Inside a flat 220 V heater, one layer lies directly under the live foil, which runs at up to 450 °C. The foil sits under a plate 154 mm square. Below this layer come a thin insulating sheet and a steel plate that squeezes the stack with about 1,560 N, 130 N at each of twelve screws.

The layer also makes room for two ceramic lead bushes at 16, ±8 mm from the centre. Their flanges are 11 mm across and 1.4 mm thick, lie right under the foil, and must not carry the squeeze. M4 screws pass at ±50, ±50, at ±50, ±17 and at ±17, ±50, and shift slightly as the plate grows. The live tracks keep 6.1 mm from these screws' centres. Probes with 8 mm hexagons pass at 0, 0 and -16, 0, and an 8 mm post at 0, -16. The maker needs 300 a year.

At 450 °C and mains voltage, mica sheet insulates, stays flat under pressure and can be laser cut. Plastics would char, and a thin ceramic plate would crack under the clamp screws.

The bush flanges set the thickness. At 1.5 mm the card is 0.1 mm thicker than they are, so the squeeze goes through the mica and the brittle ceramic stays unloaded. The flanges sit in 11.5 mm holes, with 4.5 mm of mica between the two.

The outline is the heater's full 154 mm square, so the foil is backed out to its last loop. Twelve 5.5 mm holes give the M4 screws 0.75 mm all round to shift, and still leave 3.4 mm of mica between a hole's edge and the nearest live track. Three 11 mm holes pass the probes' hexagons, 9.2 mm over the corners, and the post.

The part in CadQuery (millimetres):

```python
"""Mica card."""

import cadquery as cq

LINER_PLAY = 0.5
PLATE_R = 4
HEATER = 154
MOUNT_HOLE = 5.5
CARD_T = 1.5
LANE = 50
SCREW_PITCH = 34
CLUSTER = 16
TERMINALS, PROBES, PLATE_EARTH = [(CLUSTER, CLUSTER / 2), (CLUSTER, -CLUSTER / 2)], [(0, 0), (-CLUSTER, 0)], (0, -CLUSTER)
TERMINAL_PAD = 11
PROBE_HOLE = 11


def corners(w, h):
    return [(i * w / 2, j * h / 2) for i in (-1, 1) for j in (-1, 1)]


MOUNTS, CLAMPS = corners(2 * LANE, 2 * LANE), corners(2 * LANE, SCREW_PITCH) + corners(SCREW_PITCH, 2 * LANE)
thickness = CARD_T
bush = TERMINAL_PAD

layer = (
    cq.Workplane("XY")
    .box(HEATER, HEATER, thickness, centered=(True, True, False))
    .edges("|Z")
    .fillet(PLATE_R)
    .faces(">Z")
    .workplane(origin=(0, 0, 0))
    .pushPoints(MOUNTS + CLAMPS)
    .hole(MOUNT_HOLE)
    .pushPoints(PROBES + [PLATE_EARTH])
    .hole(PROBE_HOLE)
    .pushPoints(TERMINALS)
    .hole(bush + LINER_PLAY)
)

result = layer
```
